An outdoor wall charger needs a front that keeps out rain to IP54 and stands sun and knocks down to -30 °C, 20,000 times a year. It closes a plastic housing with a 3 mm rim at z 0 (z toward the user), whose outer edge runs 1.6 mm outside the points (0, 160), (±66, 158), (±99, 141), (±100.5, 40), (±89.5, -176), (±54, -200), with arcs through the first and fourth, and rounded at the second, third, fifth and sixth by 50, 8, 22 and 25 mm; a 3 mm silicone cord lies along the rim's middle. M4 threaded bosses end at z -5 at (±25, 145), (±84, 124), (±84, 25), (±84, -74), (±70, -165) and (0, -172), their screws sealed by 10 mm washers, and a 40 x 4 mm light guide at (0, 60) is lit by a board at z 0 with screws at x ±29.

Polycarbonate stays tough in the cold, and a flame-retardant grade suits a mains case. Injection moulding forms the seal groove, screw wells and light window in one shot.

The groove's floor stands 2.25 mm off the rim, so the 3 mm cord is squeezed by 25%. The eleven screw wells reach down to the bosses and stop there, which fixes that squeeze however hard the screws are driven. Lips inside and outside the rim lap it by 4.25 mm: they centre the cover and shield the cord. Twenty pairs of pips hold the cord in its groove during fitting.

The panel is 3 mm thick and bevelled toward its edge. Since screws hold it only near the rim, four cross ribs and two long ones stiffen the middle. They're 1.8 mm thick, to limit sink marks on the front. Two posts carry the light board behind the window.

The part in build123d (millimetres):

```python
"""Cover. Here z = 0 is the panel's front face and z runs away from the user: the housing's rim is at z = 12, its back at z = 72."""

from math import radians, tan
from build123d import *

BASE = (Align.CENTER, Align.CENTER, Align.MIN)
SIDES = (-1, 1)
BACK_Z, DEPTH, WALL, DRAFT = 72, 60, 3, 1.5
FLARE = DEPTH * tan(radians(DRAFT))
CROWN, SHOULDER, CORNER, WAIST, HIP, FOOT = (0, 160), (66, 158), (99, 141), (100.5, 40), (89.5, -176), (54, -200)
PLAN_RADII = {SHOULDER: 50, CORNER: 8, HIP: 22, FOOT: 25}
SQUEEZED = 2.25
GROOVE_W = 4
COVER_SCREWS = [(s * x, y) for s in (-1, 1) for x, y in ((25, 145), (84, 124), (84, 25), (84, -74), (70, -165))] + [(0, -172)]
BOSS_H, PIPS = 55, 20  # height of the housing's bosses from the housing's back, and the pairs of pips that keep the cover's gasket
COVER_HOLE = 4.8
GROOVE_Z = BACK_Z - DEPTH - SQUEEZED
LIP_W, LIP_H, PANEL_SCALE, WELL_Z = 2, 6.5, (0.72, 0.85), BACK_Z - BOSS_H
LIGHT_Y = 60
LIGHT_L = 40
LIGHT_W = 4
LIGHT_Z = 12
LIGHT_SCREW_X = 29


def post(d, z0, z1, draft=1.0):
    """A round boss or core pin, d across at z0, that narrows toward z1."""
    h = abs(z1 - z0)
    return Solid.make_cone(d / 2, d / 2 - h * tan(radians(draft)), h, Plane((0, 0, z0), z_dir=(0, 0, z1 - z0)))


def drafted(sketch, z0, z1, draft=1.0):
    """The sketch at z0, drawn to z1 with draft."""
    solid = Solid.extrude_taper(sketch.face(), (0, 0, abs(z1 - z0)), draft)
    return Pos(0, 0, z0) * (solid if z1 > z0 else solid.mirror(Plane.XY))


def slot(l, w):
    with BuildSketch() as sketch:
        SlotOverall(l, w)
    return sketch.sketch


def plan(grow=0.0):
    """The housing's outline at its back."""
    left = lambda p: (-p[0], p[1])
    with BuildSketch() as sketch:
        with BuildLine():
            Polyline(left(HIP), left(FOOT), FOOT, HIP)
            ThreePointArc(HIP, WAIST, CORNER)
            Line(CORNER, SHOULDER)
            ThreePointArc(SHOULDER, CROWN, left(SHOULDER))
            Line(left(SHOULDER), left(CORNER))
            ThreePointArc(left(CORNER), left(WAIST), left(HIP))
        make_face()
        for (x, y), radius in PLAN_RADII.items():
            fillet([v for v in sketch.vertices() if abs(abs(v.X) - x) + abs(v.Y - y) < 0.01], radius)
        if grow:
            offset(amount=grow)
    return sketch.sketch


def dish(z):
    """The cover's bevelled front, with its panel at z."""
    rim = plan(FLARE - WALL / 2 - GROOVE_W / 2 - LIP_W - 1).face()
    with BuildSketch() as panel:
        add(rim)
        scale(by=(*PANEL_SCALE, 1), about=(0, 0, 0))
    return Solid.make_loft([Pos(0, 0, z) * panel.wire(), Pos(0, 0, z + GROOVE_Z - WALL) * rim.outer_wire()], ruled=True)


middle, half, well = FLARE - WALL / 2, GROOVE_W / 2, post(15.4, 0, WELL_Z)
cord = plan(middle).wire()
with BuildPart() as cover:
    add(drafted(plan(middle + half + LIP_W), GROOVE_Z + LIP_H, GROOVE_Z - WALL))
    fillet(cover.edges().group_by(Axis.Z)[0], 2)
    add(drafted(plan(middle + half + 0.1), GROOVE_Z + LIP_H, GROOVE_Z), mode=Mode.SUBTRACT)
    add(drafted(plan(middle - half), GROOVE_Z, GROOVE_Z + LIP_H))
    add(drafted(plan(middle - half - LIP_W + 0.2), GROOVE_Z + LIP_H, GROOVE_Z), mode=Mode.SUBTRACT)
    with Locations(*[cord @ (k / PIPS) + (cord % (k / PIPS)).cross(Vector(0, 0, s * (half + 0.2))) for k in range(PIPS) for s in SIDES]):
        add(post(1.8, GROOVE_Z - 1, GROOVE_Z + 2))
    add(dish(0))
    with BuildPart(mode=Mode.SUBTRACT):  # the hollow, less its ribs
        add(dish(WALL))
        with Locations((0, 105), (0, 10), (0, -55), (0, -125)):
            add(drafted(slot(210, 1.8), 2, GROOVE_Z - 1), mode=Mode.SUBTRACT)
        with Locations(Location((-45, -20), 90), Location((45, -20), 90)):
            add(drafted(slot(380, 1.8), 2, GROOVE_Z - 1), mode=Mode.SUBTRACT)
        with Locations(*COVER_SCREWS):
            add(well, mode=Mode.SUBTRACT)
    with Locations(*COVER_SCREWS):  # screw wells
        add(well.split(Plane.XY.offset(GROOVE_Z - 1)))
        add(post(11.6, -1, WELL_Z - WALL), mode=Mode.SUBTRACT)
        Cylinder(COVER_HOLE / 2, WELL_Z, align=BASE, mode=Mode.SUBTRACT)
    with Locations((-LIGHT_SCREW_X, LIGHT_Y), (LIGHT_SCREW_X, LIGHT_Y)):
        add(post(6.4, 2, LIGHT_Z))
        add(post(2.45, LIGHT_Z, WALL, 0.5), mode=Mode.SUBTRACT)
    with Locations((0, LIGHT_Y)):
        add(drafted(slot(LIGHT_L + 0.2, LIGHT_W + 0.2), WALL, 0), mode=Mode.SUBTRACT)

result = cover.part
```
